Please design the sheet for a 50 mm long stator stack with twelve wound teeth. All sizes are from the motor axis.
- Outside: an aluminium housing bored 75 -0.03/0 mm is shrunk on at 180 °C and must still grip at 110 °C.
- An M3 set screw at the top keys the stack; its tip stands 36.7 mm from the axis.
- Inside: a ten-pole rotor, 44 mm in diameter, needs 0.5 mm of running gap.
- Each tooth carries 14 turns of 1.32 mm wire between radii 24 and 32.5 mm. A needle winder lays them and needs a free way round every tooth.

The field alternates at 250 Hz at rated speed, and the peak torque is 6.4 N m. We need 2,000 stacks a year.

At 0.5 mm a stack takes 100 sheets. That is 200,000 a year, so they come from a progressive die, in M400-50A. The outside is 75.1 mm, held to -0.02/+0.07, so the fit is 0.08 to 0.20 mm tight. Heating to 110 °C takes 11e-6 x 75 x 90 = 0.074 mm of that.

Teeth are 5.6 mm wide, and the slot floor lies at 33 mm, just outside the coil. The slot mouths are only 2.5 mm, too narrow for easy needle winding. The yoke is therefore cut through behind eleven slots, except for a hinge 0.55 mm thick at the rim, with a 1 mm hole at the end of each cut. At the twelfth it is open. The pack opens for winding and closes again, and a groove 1 mm wide at the open seam takes the weld.

A notch 3.2 mm wide, with its floor at 36.7 mm, receives the set screw. It lies over a tooth, where the yoke is deepest.

The model, in CadQuery:

```python
"""Stator lamination."""

import math
import cadquery as cq


def polar(radius, angle):
    return radius * math.cos(math.radians(angle)), radius * math.sin(math.radians(angle))


def slope(length, angle):
    return length * math.tan(math.radians(angle))


STATOR_D = 75
STATOR_BORE = 45
SHEET, SHRINK_FIT = 0.5, 0.1  # the housing goes on at 180 C, over retaining compound, and is still tight at 110 C
SLOTS = 12
TOOTH_W, SHOE_BACK, SLOT_FLOOR = 5.6, 23.5, 33
SLOT_MOUTH, SLOT_R = 2.5, 0.4
HINGE_T, HINGE_HOLE, YOKE_CUT = 0.5, 1, 0.02
HINGE_R, SEAM_SLOT = (STATOR_D - HINGE_HOLE) / 2 - HINGE_T, 8
LOCK_NOTCH_W, LOCK_NOTCH_DEPTH = 3.2, 0.8


def slot_corners(reach):
    """One slot about +x, as (x, y, corner radius); its mouth runs in to that radius."""
    half = 180 / SLOTS
    turn = lambda x, y: polar(math.hypot(x, y), math.degrees(math.atan2(y, x)) - half)
    tip = slope(SHOE_BACK, half) - SLOT_MOUTH / 2 / math.cos(math.radians(half))
    side = [(reach, -SLOT_MOUTH / 2, 0), (*turn(SHOE_BACK, tip), 0), (*turn(SHOE_BACK, TOOTH_W / 2), SLOT_R), (*turn(SLOT_FLOOR, TOOTH_W / 2), SLOT_R)]
    return [*side, (SLOT_FLOOR / math.cos(math.radians(half)), 0, 0), *[(x, -y, r) for x, y, r in reversed(side)]]


def stator_outline():
    notch = cq.Workplane("XY").center(0, STATOR_D / 2).rect(LOCK_NOTCH_W, 2 * LOCK_NOTCH_DEPTH).extrude(SHEET)
    return cq.Workplane("XY").circle((STATOR_D + SHRINK_FIT) / 2).circle(STATOR_BORE / 2).extrude(SHEET).cut(notch)


corners = slot_corners(STATOR_BORE / 2 - 1)
slot = (
    cq.Workplane("XY")
    .polyline([c[:2] for c in corners])
    .close()
    .extrude(SHEET)
    .edges("|Z")
    .filter(lambda e: any(r and math.dist((x, y), (e.Center().x, e.Center().y)) < 0.01 for x, y, r in corners))
    .fillet(SLOT_R)
)
hinge = cq.Workplane("XY").center(HINGE_R, 0).circle(HINGE_HOLE / 2).extrude(SHEET)
yoke_cut = (
    cq.Workplane("XY")
    .center((HINGE_R + SLOT_FLOOR) / 2, 0)
    .rect(HINGE_R - SLOT_FLOOR, YOKE_CUT)
    .extrude(SHEET)
)
seam = (
    cq.Workplane("XY")
    .center(STATOR_D / 2, 0)
    .rect(STATOR_D - 2 * HINGE_R, HINGE_HOLE)
    .extrude(SHEET)
    .rotate((0, 0, 0), (0, 0, 1), (SEAM_SLOT + 0.5) * 360 / SLOTS)
)

lamination = stator_outline()
for tool in (slot, hinge, yoke_cut):
    for i in range(SLOTS):
        lamination = lamination.cut(tool.rotate((0, 0, 0), (0, 0, 1), (i + 0.5) * 360 / SLOTS))

result = lamination.cut(seam)
```
